- Closes the encoder at the back of a servo motor against dust and jets (IP65), and holds the encoder's lead.
- Datum: the cover's open rim, z rearward, y up from the axis. The motor's face lies at z = −0.8.
- Motor: 42 mm square outline, corners cut back 7 mm for a straight key. A 1 mm rubber gasket lies between and must be squeezed to 0.8.
- Four M2 × 30 screws at (11.3, 18.2) and its quarter turns.
- Four screw heads, 5.5 across, stand up to z = 1.2 at (−11.3, 18.2) and its quarter turns.
- Inside: a steel cup, 33.2 across, up to z = 23.
- Lead: 6.5 across, leaving forward and upward. A seal and a clamp plate, 22 × 14.4, press on it with two 2.2 mm thread-forming screws 17.6 apart.
- A flange on the lead, 12.8 × 8 × 0.6, must take 100 N and not turn.
- Room: z to 35, y to 36. Up to 95 °C. 20,000 a year.

A closed, insulating shell with a cable exit at this volume is a moulding. Flame-retardant glass-filled PBT keeps its shape at 95 °C.

The body follows the motor's outline and is 25.2 mm deep, with a raised round panel of 2.5 mm behind. Its round room leaves walls of 1.8 mm at the flats and clears the cup. Feet 0.8 mm high at the cover screws land on the motor and fix the gasket's squeeze. Notches 2.5 mm deep, open to the sides, clear the other four heads.

On top a hump 23 mm wide has a 35° front slope for the clamp plate, so the lead leaves forward and up. The hump is cored from that slope. Its room is 13.2 mm wide, so the 12.8 mm flange can't turn, and two ribs 9.8 mm apart stop it from going in. A 9 mm square opening, made by a slide, lets the cores drop into the encoder. The clamp's two pilot holes, 1.8 mm across and 5.2 mm deep, stand square to the slope, so they are drilled afterwards.

CAD program (CadQuery, mm):

```python
"""Encoder cover."""

import math
import cadquery as cq

SIDE = 42
RELIEF, RELIEF_R, EDGE_R = 7, 3, 0.5  # the corners make way for the mounting screws and their key
TIE_ACROSS, TIE_OUT = 11.3, 18.2  # tie screws stand like a windmill's sails; cover screws take the mirrored places
TIES = [(-TIE_ACROSS, TIE_OUT), (-TIE_OUT, -TIE_ACROSS), (TIE_ACROSS, -TIE_OUT), (TIE_OUT, TIE_ACROSS)]
COVER_SCREWS = [(-x, y) for x, y in TIES]
TIE_NOTCH_R = 3
CORE_DRAFT = 3
DRAFT = 0.75
M2_CLEAR = 2.4
GASKET_GAP = 0.8
SEAL_T, SEAL_GAP = 1.4, 1.1  # thicker, as it lies between two mouldings
FOOT_R = 1.9
CRIMP_T = 0.6
COVER_L, PANEL_D, PANEL_H = 25.2, 33, 2.5
COVER_WALL, COVER_NOTCH = 1.8, 2.5
HUMP_W, HUMP_FOOT, HUMP_TAIL, SLOPE, SLOPE_L = 23, 21.7, 24, 35, 14.4
HUMP_ROOM_W, HUMP_FLOOR, LEAD_SHAFT_W, LEAD_SHAFT_L, TIE_LOBE_R, SCREW_LOBE_R = 13.2, 22.5, 9, 9, 4.1, 3.2
TIE_CORING, LEDGE_GAP, LEDGE_H = 3.2, 9.8, 1.8
CLAMP_PITCH = 17.6
PILOT_HOLE = 1.8
PILOT_DEPTH = 5.2


def polar(r, angle):
    return r * math.cos(math.radians(angle)), r * math.sin(math.radians(angle))


def tan(angle):
    return math.tan(math.radians(angle))


RIDGE_Z, RIDGE_Y = polar(SLOPE_L, SLOPE)[0], HUMP_FOOT + polar(SLOPE_L, SLOPE)[1]
SLOPE_PLANE = cq.Plane((0, (HUMP_FOOT + RIDGE_Y) / 2, RIDGE_Z / 2), (1, 0, 0), (0, *polar(1, -SLOPE)))


def rounded_rects(places, width, height, radius):
    return cq.Sketch().push(places).rect(width, height).reset().vertices().fillet(radius)


def body_outline():
    """The square with relieved corners that motor and cover share."""
    inner = SIDE / 2 - RELIEF + 1
    outline = (
        cq.Sketch()
        .rect(SIDE, SIDE)
        .rarray(SIDE, SIDE, 2, 2)
        .rect(2 * RELIEF, 2 * RELIEF, mode="s")
        .reset()
        .vertices(">X or <X or >Y or <Y")
        .fillet(EDGE_R)
        .reset()
        .vertices(cq.selectors.BoxSelector((-inner, -inner, -1), (inner, inner, 1)))
        .fillet(RELIEF_R)
        .reset()
    )
    return cq.Workplane().placeSketch(outline)


def corner_notches(places, radius, reach=5.5):
    """Round each screw, a notch that opens to both near faces."""
    centres = [(x + math.copysign(reach - radius, x), y + math.copysign(reach - radius, y)) for x, y in places]
    return cq.Workplane().placeSketch(rounded_rects(centres, 2 * reach, 2 * reach, radius).reset())


def circles(places, diameter, z=0.0):
    return cq.Workplane(origin=(0, 0, z)).pushPoints(places).circle(diameter / 2)


def side_view(points):
    """(z, y) corners in the motor's upright middle plane, drawn out to both sides."""
    return cq.Workplane("ZY", origin=(SIDE, 0, 0)).polyline(points).close().extrude(2 * SIDE)


def cover_room(length):
    """Inside of the cover from its rim: round, with a lobe before each screw."""
    room = circles([(0, 0)], SIDE - 2 * COVER_WALL).extrude(length, taper=DRAFT)
    for places, radius in ((TIES, TIE_LOBE_R), (COVER_SCREWS, SCREW_LOBE_R)):
        room = room.cut(circles(places, 2 * radius).extrude(length, taper=-DRAFT))
    return room


def hump_room():
    """The hump is cored out from its slope, under the cable clamp. The crimp ring's flange lies between its walls, on the ends of two ribs."""
    end, fall = COVER_L - 1, (RIDGE_Y - HUMP_TAIL) / (COVER_L + PANEL_H - RIDGE_Z)
    roof = RIDGE_Y + fall * RIDGE_Z - COVER_WALL * math.hypot(1, fall)
    depth = (SEAL_GAP - SEAL_T) / 2 - CRIMP_T
    seat = SLOPE_PLANE.toWorldCoords((0, 0, depth))
    growth = 2 * end * tan(DRAFT)
    ribs = (
        cq.Workplane(origin=((LEDGE_GAP + HUMP_ROOM_W) / 2, seat.y, seat.z - LEDGE_H / 2))
        .rect(HUMP_ROOM_W, LEDGE_H)
        .workplane(offset=end)
        .rect(HUMP_ROOM_W + growth, LEDGE_H + growth)
        .loft(ruled=True)
        .cut(cq.Workplane(SLOPE_PLANE).workplane(offset=depth).rect(2 * SIDE, 2 * SIDE).extrude(SIDE))
        .mirror("YZ", union=True)
    )
    return (
        cq.Workplane()
        .placeSketch(rounded_rects([(0, HUMP_FLOOR + SIDE / 4)], HUMP_ROOM_W, SIDE / 2, 1).reset())
        .extrude(end, taper=DRAFT)
        .intersect(side_view([(0, 0), (end, 0), (end, roof - fall * end), (0, roof)]))
        .cut(ribs)
    )


def lead_shaft():
    """The lead's cores drop through the hump's floor here."""
    growth = SIDE * tan(DRAFT)
    near = rounded_rects([(0, 0)], LEAD_SHAFT_W, LEAD_SHAFT_L, 1.5).reset()
    far = rounded_rects([(0, 0)], LEAD_SHAFT_W + 2 * growth, LEAD_SHAFT_L + 2 * growth, 1.5 + growth).reset()
    plane = cq.Plane((0, SIDE / 2 - 2 * COVER_WALL, RIDGE_Z / 2), (1, 0, 0), (0, 1, 0))
    return cq.Workplane(plane).placeSketch(near, far.moved(cq.Location((0, 0, SIDE)))).loft()


def cover_shell():
    rear = COVER_L + PANEL_H
    hump = (
        cq.Workplane()
        .polyline([(-HUMP_W / 2, 0), (HUMP_W / 2, 0), (HUMP_W / 2, SIDE / 2 - 1), (HUMP_W / 2 - 0.5, RIDGE_Y + 1), (0.5 - HUMP_W / 2, RIDGE_Y + 1), (-HUMP_W / 2, SIDE / 2 - 1)])
        .close()
        .extrude(rear, taper=DRAFT)
        .intersect(side_view([(0, 1), (rear, 1), (rear, HUMP_TAIL), (RIDGE_Z, RIDGE_Y), (0, HUMP_FOOT)]))
        .edges()
        .filter(lambda e: e.Center().y > HUMP_TAIL - 1 and e.Center().z > RIDGE_Z + 1)
        .fillet(0.8)
    )
    feet = (
        body_outline()
        .extrude(GASKET_GAP, taper=CORE_DRAFT)
        .intersect(corner_notches(COVER_SCREWS, FOOT_R).extrude(GASKET_GAP, taper=CORE_DRAFT))
        .mirror("XY")
    )
    return (
        body_outline()
        .extrude(COVER_L, taper=DRAFT)
        .union(circles([(0, 0)], PANEL_D, COVER_L).extrude(PANEL_H, taper=5))
        .faces(">Z")
        .edges()
        .fillet(0.8)
        .union(hump)
        .union(feet)
        .cut(corner_notches(TIES, TIE_NOTCH_R).extrude(COVER_NOTCH))  # the tie screws' heads lie here
        .cut(circles(COVER_SCREWS, 4.8, COVER_L).extrude(PANEL_H, taper=-3))
        .cut(circles([(0, 0)], PANEL_D - 2 * COVER_WALL, COVER_L - COVER_WALL).extrude(PANEL_H, taper=5))
        .cut(cover_room(COVER_L - COVER_WALL))
        .cut(hump_room())
        .cut(lead_shaft())
        .cut(circles(TIES, TIE_CORING, COVER_NOTCH).extrude(COVER_L - COVER_WALL - COVER_NOTCH, taper=DRAFT))  # coring
        .cut(circles(COVER_SCREWS, M2_CLEAR, -GASKET_GAP).extrude(GASKET_GAP + COVER_L, taper=-0.5))
    )


shell, point = cover_shell(), PILOT_HOLE / 2 * tan(31)
pilot = (
    cq.Workplane("XZ")
    .polyline([(0, 0), (PILOT_HOLE / 2, 0), (PILOT_HOLE / 2, -PILOT_DEPTH), (0, -PILOT_DEPTH - point)])
    .close()
    .revolve(360, (0, 0, 0), (0, 1, 0))
    .val()
)
pilots = (
    cq.Workplane(SLOPE_PLANE)
    .pushPoints([(-CLAMP_PITCH / 2, 0), (CLAMP_PITCH / 2, 0)])
    .eachpoint(lambda loc: pilot.moved(loc), True)
)

result = shell.cut(pilots)
```
